Design the member that carries a target lifter beneath the thin deck of a tracked carrier. It lies against the underside of the 2 mm deck and ends at the two side walls, 426 mm apart inside.

Datum: the centre of the lifter's mount, midway between the walls. Four M8 bolts come down through the deck as a diamond on a 110 mm circle, with one pair in line across the carrier. Below your piece a 6 mm plate with threaded bosses spreads their pull; it is 138 mm long fore and aft, 170 across. The deck folds down 81 mm ahead of the datum, and a hatch opening starts 105 mm behind it. Cables cross 50 mm below the deck's underside.

The lifter weighs 30 kg, and a swaying target adds 80 N m in any direction. Some rain may get in. Yearly need: 100.

Fore-and-aft sway is the hard case, because it loads one edge of the member. A channel with its web against the deck and a leg down each side answers it with two beams far apart. Outside it measures 146 mm, so the 138 mm plate lies on the flat between the bends. The legs are 34 mm deep, clear of the cables.

One leg carries 80 / 0.144 + 150 = 706 N. Over 426 mm that is 75 N m at mid-span. Leg and half the web offer about 650 mm³, so the stress is 116 MPa at the leg's free edge, away from the welds. 5052-H32 yields near 190 MPa. It also welds well to deck and walls.

The piece is laser-cut from 2 mm sheet and folded twice. Its four holes are 10.5 mm, which lets the M8 bolts find their threads after welding.

The part in OpenSCAD (millimetres):

```openscad
// Payload channel.

$fn = 96;
eps = 0.01;

ALU = 2;
ALU_BEND = 2;
HULL_HALF = 215;
MOUNT_PCD = 110;
CHANNEL_W = 146;
CHANNEL_H = 34;
BOSS_HOLE = 10.5;
WALL_X = HULL_HALF - ALU;

// A rectangle from bottom to top, centred on x, with its top corners rounded.
module round_top(width, bottom, top, r) {
    hull() {
        translate([-width / 2, bottom])
            square([width, top - r - bottom]);
        for (side = [-1, 1])
            translate([side * (width / 2 - r), top - r])
                circle(r);
    }
}

// Section of the folded sheet, bent at ALU_BEND inside.
module folded() {
    difference() {
        round_top(CHANNEL_W, -CHANNEL_H, 0, ALU_BEND + ALU);
        round_top(CHANNEL_W - 2 * ALU, -CHANNEL_H - eps, -ALU, ALU_BEND);
    }
}

difference() {
    rotate([90, 0, 90])
        linear_extrude(height = 2 * WALL_X, center = true)
            folded();
    for (angle = [0 : 90 : 270])
        rotate([0, 0, angle])
            translate([MOUNT_PCD / 2, 0, -ALU - 1])
                cylinder(h = ALU + 2, r = BOSS_HOLE / 2);
}
```
